A mast is driven by screws inside one another; all turn as one. I need the second, which stands on the first moving stage and lifts the next by 800 mm.

Zero is the underside of the first stage's foot.

- Below: a 20 x 32 x 7 bearing from 5 to 12 mm carries the screw. Under it, 5 mm are free down to a nut.
- Inside: the first screw, 14 mm, with two opposite keyways 4.2 mm wide and 2.5 mm deep. Two bronze keys, 4 x 20 mm, centred at 27 mm, turn with your part and slide in them.
- Outside: a bronze nut Tr24 x 3, 25 mm long, whose top travels from 72 to 872 mm. The third screw, 25 mm bore, follows it; its two keys need the same keyways from 89 to 909 mm.

Load: 0.5 kN, or 1.2 kN if the mast meets an obstacle, with 12 Nm. It rides on a raised mast, so weight counts. Greased. 30 a year.

Every gram here is lifted, so the screw is turned and threaded from thick-walled 6061 tube, at about a third of the weight of steel. Hard anodising gives the bronze nut a face to run on.

The 15 mm bore clears the first screw by 0.5 mm a side. Outside it is Tr24 x 3 from 46 to 912 mm, so the nut stays on full thread at both ends.

A 20 mm journal takes the bearing against a shoulder at 12 mm. A groove under the bearing holds a snap ring, and the screw ends at 1.5 mm, clear of the nut.

Below the thread, a plain 24 mm hub has two slots for the bronze keys, 4.1 mm wide and 20 mm long between their round ends. Two outer keyways, open at the top, drive the third screw.

Under those keyways 2 mm of wall remains. Taken as a 19/15 mm tube, it sees 12 Nm as 15 MPa. Over 840 mm between bearing and nut it would buckle at about 3.8 kN, against 1.2 kN.

CAD program (CadQuery, mm):

```python
"""Lead screw 2."""

import cadquery as cq

SIDES = (1, -1)  # left, right
DECK_Z = 470
STAGES = 5
STROKE = 800
FOOT_PLATE_T = 12
BASE_Z = DECK_Z + FOOT_PLATE_T
BASE_H = 38
FOOT_PITCH = 72
FOOT_Z = [BASE_Z] + [570 + FOOT_PITCH * n for n in range(STAGES)]
LEAD_D = {1: 14, 2: 24, 3: 34, 4: 44, 5: 55}
LEAD_REACH, LEAD_START, LEAD_GAP, HUB_WALL = STROKE + 40, 46, 0.5, 4.5
LEAD_BORE = {n: LEAD_D[n - 1] + 2 * LEAD_GAP for n in range(2, STAGES + 1)}
LEAD_BEARINGS = {2: (20, 32), 3: (30, 42), 4: (40, 52), 5: (50, 65)}  # 61804 to 61810
LEAD_BEARING_W, SNAP_T, SNAP_DEPTH, SCREW_END = 7, 1.2, 0.5, 1.5
DRIVE_KEY_L = 20
DRIVE_KEY_T = 4
DRIVE_KEY_Z = 27
DRIVE_KEYWAY = (4.2, 2.5)
NUT_PILOT_H = 5


def turned(profile):
    """A profile (radius, z), revolved about the z axis."""
    return cq.Workplane("XZ").polyline(profile).close().revolve(360, (0, 0, 0), (0, 1, 0))


MOVING = range(1, STAGES + 1)
LEAD_TOP = {n: LEAD_REACH + (FOOT_PITCH if n > 1 else FOOT_Z[1] - BASE_Z - BASE_H) for n in MOVING}
KEYWAY_L = LEAD_REACH - DRIVE_KEY_Z + DRIVE_KEY_L / 2 + 5


def drive_keyways(body, n):
    """Two keyways along screw n, open at its top, in which the next screw's keys slide."""
    (width, depth), r = DRIVE_KEYWAY, LEAD_D[n] / 2
    for s in SIDES:
        keyway = (
            cq.Workplane("YZ")
            .workplane(offset=s * (r - depth))
            .center(0, LEAD_TOP[n] - KEYWAY_L / 2)
            .slot2D(KEYWAY_L + width, width, 90)
            .extrude(s * depth)
        )
        body = body.cut(keyway)
    return body


n = 2

r, bore, top, journal = LEAD_D[n] / 2, LEAD_BORE[n] / 2, LEAD_TOP[n], LEAD_BEARINGS[n][0] / 2
hub, shoulder, groove = bore + HUB_WALL, NUT_PILOT_H + LEAD_BEARING_W, NUT_PILOT_H - SNAP_T - 0.1
part = turned([
    (bore, SCREW_END), (journal - 0.5, SCREW_END), (journal, SCREW_END + 0.5), (journal, groove),
    (journal - SNAP_DEPTH, groove), (journal - SNAP_DEPTH, NUT_PILOT_H),
    (journal, NUT_PILOT_H), (journal, shoulder), (hub, shoulder), (hub, LEAD_START - 4),
    (r, LEAD_START - 3), (r, top - 2), (r - 2, top), (bore, top),
])
key_slot = (
    cq.Workplane("YZ")
    .center(0, DRIVE_KEY_Z)
    .slot2D(DRIVE_KEY_L + DRIVE_KEY_T + 0.1, DRIVE_KEY_T + 0.1, 90)
    .extrude(hub, both=True)
)
part = part.cut(key_slot)
if n < STAGES:
    part = drive_keyways(part, n)

result = part
```
